This handle unlatches a plug-in network module and pulls it out. Datum: its pivot; y rearward, z up, mm.

It turns 90° forward on two 2.0 stubs, both pointing right, which reach x −5.8 to −5.15 and 5.45 to 6.05. They stand on lugs at x −6.8 to −5.8 and 4.5 to 5.45, which reach forward to y −1 and up to z 0.8. The right stub runs on to x 6.42, where a washer under its peened tip keeps the handle on; a rubber ring, pressed between x 6.1 and the washer, brakes it. The nose's flat front is at y 1.6, from z −1.95 to 10.25; above that it stands back at y 3.6. A plug passes through at x ±6.05, z 2.25 to 9.1, with its clip above at x ±3.25, pressed down to z 10.65; once latched, the clip's lever stands higher, so its way must be open at the top. When fitted, the plug must block the handle. Stay within 14 wide and z 11.3.

Two knobs, radius 0.5, stand at x ±5.5, y 2.5, z 10.25 to 10.95, for a closed detent.

A slider below has a flat tongue end at y −0.7, x 0.35 to 1.35, below z −0.7. Opening pushes it 2.1 rearward. Closing pulls it home by a pin with its flat back at y −1.15, x −2.35 to −1.45, z −1.8 to −0.7; the prong that carries it lies at x −3.05 to −2.35.

Open, it bears 20 N pressed on its end. 200,000 a year.

The plug opening leaves legs only 0.7 mm wide, and the lower end needs solid shapes of several widths. I choose metal injection moulding in 420 stainless, hardened so that the legs can spring at the detent, and gold plated.

The frame is 2.1 mm deep. Two tabs at the top give the finger a hold and sweep through the plug's space, so a fitted plug blocks them. Arms behind the frame carry ridges that spring out 0.1 mm each over the knobs.

The cam's 0.25 mm nose lies 1.15 mm before and under the pivot. A quarter turn carries it 2.3 mm rearward; 0.2 mm of lash leaves the 2.1 mm asked for. A finger with a round toe bears on the pin's flat back and draws the slider home.

The ears have square heels that land on the nose at 90°. With 20 N at 11 mm and a 1.6 mm lever they take about 140 N. Their 2.1 mm holes run freely on the stubs.

CAD program (CadQuery, mm):

```python
"""Bail. About the pivot; it stands closed.

The y and z constants of nose, jack, frame, detent and slider are the module's, in which the pivot lies at PIVOT_Y, PIVOT_Z.
"""

import cadquery as cq
import math

NOSE_FRONT = -16.4
MOUTH = -18.4
BROW = 12.2
JACK_WIDTH = 12.1
JACK_ROOF = 11.05
PIVOT_Y, PIVOT_Z, PLAY = -20.0, 1.95, 0.2
EAR_HOLE = 2.1
LEFT_EAR, RIGHT_EAR = (-5.75, -4.85), (5.45, 6.1)
BAIL_FACE, BAIL_WIDTH, BAIL_TOP, BAIL_SILL, TAB_GAP, TAB_THICK = -20.5, 13.5, 13.0, 4.05, 7.0, 1.3
KNUCKLE_R = 1.5
HEEL = 1.8
BAR = 1.1
CAM = (-0.85, 1.35)
CRANK = 1.15
CAM_NOSE_R = 0.25
FINGER = (-2.15, -1.45)  # narrow, so that it passes the slider's tongue at assembly
TOE = (CAM_NOSE_R + 0.02 - CRANK, -1.45)  # centre of the finger's round toe, which holds the slider at home when the bail is closed
DETENT_Y, KNOB_R, RIDGE_R, RIDGE_HIGH, DETENT = -17.5, 0.5, 0.35, 0.15, 0.1  # each leg springs out by DETENT
RIDGE_X = JACK_WIDTH / 2 - RIDGE_HIGH + RIDGE_R
KNOB_X = RIDGE_X - (KNOB_R + RIDGE_R - DETENT)
RIDGE_Y = DETENT_Y + math.sqrt((KNOB_R + RIDGE_R) ** 2 - (RIDGE_X - KNOB_X) ** 2)
PIN_Z = PIVOT_Z - CRANK
PIN_D = 0.9
SLIDER_TOP = PIN_Z + PIN_D / 2


def span(width):
    return -width / 2, width / 2


def block(x, y, z):
    """A box between two x, two y and two z."""
    return cq.Workplane("XY", origin=(x[0], y[0], z[0])).box(x[1] - x[0], y[1] - y[0], z[1] - z[0], centered=False)


face, back, foot, top = BAIL_FACE - PIVOT_Y, MOUTH - PIVOT_Y, KNUCKLE_R, BAIL_TOP - PIVOT_Z
sill, tab, arm = BAIL_SILL - PIVOT_Z, JACK_ROOF - PIVOT_Z, (BROW + PLAY - PIVOT_Z, BAIL_TOP - 0.05 - PIVOT_Z)
cam_back, cam_foot, over_tongue = CAM_NOSE_R - CRANK, -CRANK - CAM_NOSE_R, SLIDER_TOP + PLAY - PIVOT_Z

# Frame round the jack, with two tabs for the finger and two arms whose ridges click behind the body's knobs
sill_slope = (
    cq.Workplane("YZ", origin=(-JACK_WIDTH / 2, 0, 0))
    .moveTo(face + 0.8, sill)
    .lineTo(back, sill - 0.3)
    .lineTo(back, sill)
    .close()
    .extrude(JACK_WIDTH)
)
frame = (
    block(span(BAIL_WIDTH), (face, back), (foot, top))
    .edges("|Y")
    .fillet(0.3)
    .cut(block(span(JACK_WIDTH), (face, back), (sill, tab)))
    .cut(block(span(TAB_GAP), (face, back), (tab, top)))
    .cut(block(span(JACK_WIDTH), (face + TAB_THICK, back), (tab, top)))
    .cut(sill_slope)
    .faces("<Y")
    .edges(">Z")
    .fillet(0.2)
)
ridge = (
    cq.Workplane("XY", origin=(RIDGE_X, RIDGE_Y - PIVOT_Y, arm[0]))
    .circle(RIDGE_R)
    .extrude(arm[1] - arm[0])
)
arms = (
    block((JACK_WIDTH / 2, BAIL_WIDTH / 2 - 0.1), (back, NOSE_FRONT - PLAY - PIVOT_Y), arm)
    .union(ridge)
    .mirror("YZ", union=True)
)

# Knuckle: two ears whose square heels land on the nose when open, the cam that pushes the slider, the finger that pulls it back
knuckle = (
    block((LEFT_EAR[0], RIGHT_EAR[1]), (-HEEL, KNUCKLE_R), (-back, foot))
    .edges("<Y and >Z")
    .fillet(KNUCKLE_R)
    .edges(">Y and <Z")
    .fillet(KNUCKLE_R)
    .edges("<Y and <Z")
    .fillet(0.2)
)
toe = (
    cq.Workplane("YZ", origin=(FINGER[0], 0, 0))
    .center(TOE[0] / 2, TOE[1])
    .slot2D(2 * CAM_NOSE_R - TOE[0], 2 * CAM_NOSE_R)
    .extrude(FINGER[1] - FINGER[0])
)
relief = (
    cq.Workplane("YZ", origin=(CAM[0], 0, 0))
    .moveTo(-2, cam_foot)
    .lineTo(-2, -2)
    .lineTo(2, -2)
    .lineTo(2, BAR)
    .lineTo(0.4, BAR)
    .lineTo(cam_back, over_tongue)
    .lineTo(cam_back, cam_foot + CAM_NOSE_R)
    .tangentArcPoint((-CAM_NOSE_R, -CAM_NOSE_R), relative=True)
    .close()
    .extrude(CAM[1] - CAM[0])
)
bail = (
    frame.union(arms)
    .union(knuckle)
    .cut(block((LEFT_EAR[1], FINGER[0]), span(4), (-2, 0.55)))
    .cut(block((FINGER[0], CAM[0]), (-2, 0), (-2, 0.55)))
    .cut(block((FINGER[1], CAM[0]), (0, 2), (-2, over_tongue)))
    .union(toe)
    .cut(relief)
    .cut(block((CAM[1], RIGHT_EAR[0]), span(4), (-2, BAR)))
)
for x in (LEFT_EAR, RIGHT_EAR):
    bail = bail.cut(cq.Workplane("YZ", origin=(x[0], 0, 0)).circle(EAR_HOLE / 2).extrude(x[1] - x[0]))

result = bail
```
